Job: carry the torque of a hydraulic motor to the first planetary stage of a track drive. Datum: the floor of the motor shaft's socket, z outward.

- The socket is a hexagon, 15 mm across flats and 20 deep.
- On its way the part passes through a slower hollow gear with a 17.7 mm bore, which ends at z = 89.5.
- It drives three planets at 3.6 to 1. They have 36 teeth, module 2.5, 20 degrees, shift -0.11, stand on a 58.25 mm radius and reach from z = 91.5 to 116.5.
- A bronze plate at z = 117.5 takes its outward thrust.
- Torque 153 N m, up to 2,420 rpm, both ways, in gear oil.
- The three planets should share the load without close alignment to the motor.
- It goes in last, from the outer end, by hand.
- 240 a year.

A ratio of 3.6 on 36 teeth means a 10-tooth pinion, too small to be a separate gear on a shaft. So pinion and shaft are one piece of 16MnCr5, turned, hobbed and case hardened. A profile shift of 0.42 keeps the ten teeth from being undercut and fits the planets' radius.

The shaft is 17.5 mm, 0.2 under the bore it passes. It has no bearing of its own: the pinion floats and centres itself among the three planets. The hexagon is milled 0.12 mm under the socket, so it can tilt a little and slides in by hand.

That hexagon is the weakest section. At 14.88 mm across flats, 153,000 / (0.189 x 14.88³) gives 246 MPa in shear, which the hardened steel bears.

The outer end stops 0.4 mm short of the bronze plate, the inner end 1 mm above the socket's floor, and the shoulder behind the hexagon 0.5 mm above the socket's mouth, where it would touch first. So the shaft is never clamped endwise.

The part in build123d (millimetres):

```python
"""Sun shaft. The floor of the motor shaft's socket, the brief's datum, is at z = 24 here."""

import math
from collections import namedtuple
from build123d import *

def sin(degrees):
    return math.sin(math.radians(degrees))


def cos(degrees):
    return math.cos(math.radians(degrees))


def tan(degrees):
    return math.tan(math.radians(degrees))


def polar(radius, angle):
    return radius * cos(angle), radius * sin(angle)


def ring_of(circle, count, first=0):
    """Places evenly spaced on a circle of that diameter."""
    return [polar(circle / 2, first + 360 * k / count) for k in range(count)]


UP = (0, 0, 1)
Stage = namedtuple("Stage", "sun sun_shift planet planet_shift orbit angles z width race bore cage sink", defaults=(0,))
MODULE = 2.5
BACKLASH = 0.12
INNER = Stage(17, 0.3, 33, -0.3, 62.5, (45, 135, 225, 315), 49, 44, 42, 50, 40)  # 1480 MPa on the sun's flanks at rated torque, 1780 with shocks
OUTER = Stage(10, 0.42, 36, -0.11, 58.25, (0, 120, 240), 115.5, 25, 30, 37, 20, 2.5)  # 1250 MPa, 1505 with shocks
THRUST_PLATE_Z = 141.5
GEAR_PLAY = 0.4
QUILL_D = 17.5
QUILL_HEX = 15
QUILL_PLAY = 0.12
QUILL_END = 24
QUILL_GRIP = 20


def path(corners, closed=True):
    """Lines and arcs (start, end, point on the arc or None) through corners (x, y); a third number rounds the corner, or chamfers it if negative."""
    cuts = []
    for k, (x, y, *size) in enumerate(corners):
        here = Vector(x, y)
        if not size or not size[0] or not closed and k in (0, len(corners) - 1):
            cuts.append((here, here, None))
            continue
        back, on = ((Vector(*corners[j % len(corners)][:2]) - here).normalized() for j in (k - 1, k + 1))
        half = math.acos(back.dot(on)) / 2
        leg = size[0] / math.tan(half) if size[0] > 0 else -size[0]
        crown = here + (back + on).normalized() * size[0] * (1 / math.sin(half) - 1) if size[0] > 0 else None
        cuts.append((here + back * leg, here + on * leg, crown))
    steps = []
    for k, cut in enumerate(cuts):
        steps.append(cut)
        if closed or k < len(cuts) - 1:
            steps.append((cut[1], cuts[(k + 1) % len(cuts)][0], None))
    return [step for step in steps if (step[0] - step[1]).length > 1e-6]


def sketch_of(steps, plane=Plane.XY):
    with BuildSketch() as sketch:
        with BuildLine():
            add([Edge.make_line(a, b) if crown is None else Edge.make_three_point_arc(a, crown, b) for a, b, crown in steps])
        make_face()
    face = sketch.sketch.face()
    return plane * (face if face.normal_at().Z > 0 else -face)


def outline(corners, plane=Plane.XY):
    return sketch_of(path(corners), plane)


def spin(profile, mode=Mode.ADD):
    revolve(outline(profile, Plane.XZ), axis=Axis.Z, mode=mode)


def involute(teeth, shift, inner, outer, backlash, module=MODULE):
    """The outline of a spur gear between two radii, with a tooth on +x; 20 degrees pressure angle."""
    pitch_r = module * teeth / 2
    base = pitch_r * cos(20)

    def half_tooth(r):
        pressure = math.acos(min(base / r, 1))
        thick = module * (math.pi / 2 + 2 * shift * tan(20)) - backlash
        return math.degrees(thick / 2 / pitch_r + tan(20) - math.radians(20) - math.tan(pressure) + pressure)

    start = max(inner, base)
    radii = [start + (outer - start) * f for f in ((0, 0.12, 0.35, 0.65, 1) if teeth < 20 else (0, 0.45, 1))]
    steps = []
    for k in range(teeth):
        middle = 360 * k / teeth
        rise, fall = ([Vector(polar(r, middle + way * half_tooth(r))) for r in radii[::-way]] for way in (-1, 1))
        root = [Vector(polar(inner, middle + angle)) for angle in (-half_tooth(start), half_tooth(start), 360 / teeth - half_tooth(start), 180 / teeth)]
        steps += [(root[0], rise[0], None), *zip(rise[::2], rise[2::2], rise[1::2]), (rise[-1], fall[0], Vector(polar(outer, middle))),
                  *zip(fall[::2], fall[2::2], fall[1::2]), (fall[-1], root[1], None), tuple(root[1:])]
    return [step for step in steps if (step[0] - step[1]).length > 1e-6]


def tip_d(teeth, shift, module=MODULE):
    return module * (teeth + 2 + 2 * shift)


def cut_teeth(teeth, shift, start, end, module=MODULE):
    """Hobs the blank that is being built."""
    tip = tip_d(teeth, shift, module) / 2
    gear = sketch_of(involute(teeth, shift, tip - 2.25 * module, tip + 0.1, BACKLASH, module))
    gaps = Face(Wire.make_circle(tip + 1), [gear.outer_wire()])
    extrude(Plane.XY.offset(start) * gaps, end - start, dir=UP, mode=Mode.SUBTRACT)


def hexagon(across_flats):
    return ring_of(across_flats / cos(30), 6)


SUN_D, PINION_D = (tip_d(stage.sun, stage.sun_shift) for stage in (INNER, OUTER))
QUILL_TOP = THRUST_PLATE_Z - GEAR_PLAY
QUILL_PROFILE = [(0, QUILL_END + 1), (QUILL_D / 2, QUILL_END + 1, -1.2), (QUILL_D / 2, OUTER.z), (PINION_D / 2, OUTER.z, -0.5), (PINION_D / 2, QUILL_TOP, -0.5),
                 (0, QUILL_TOP)]

with BuildPart() as shaft:
    spin(QUILL_PROFILE)
    cut_teeth(OUTER.sun, OUTER.sun_shift, OUTER.z, QUILL_TOP)
    flats = Face(Wire.make_circle(QUILL_D), [outline(hexagon(QUILL_HEX - QUILL_PLAY)).outer_wire()])
    extrude(Plane.XY.offset(QUILL_END) * flats, QUILL_GRIP + 0.5, dir=UP, mode=Mode.SUBTRACT)

result = shaft.part
```
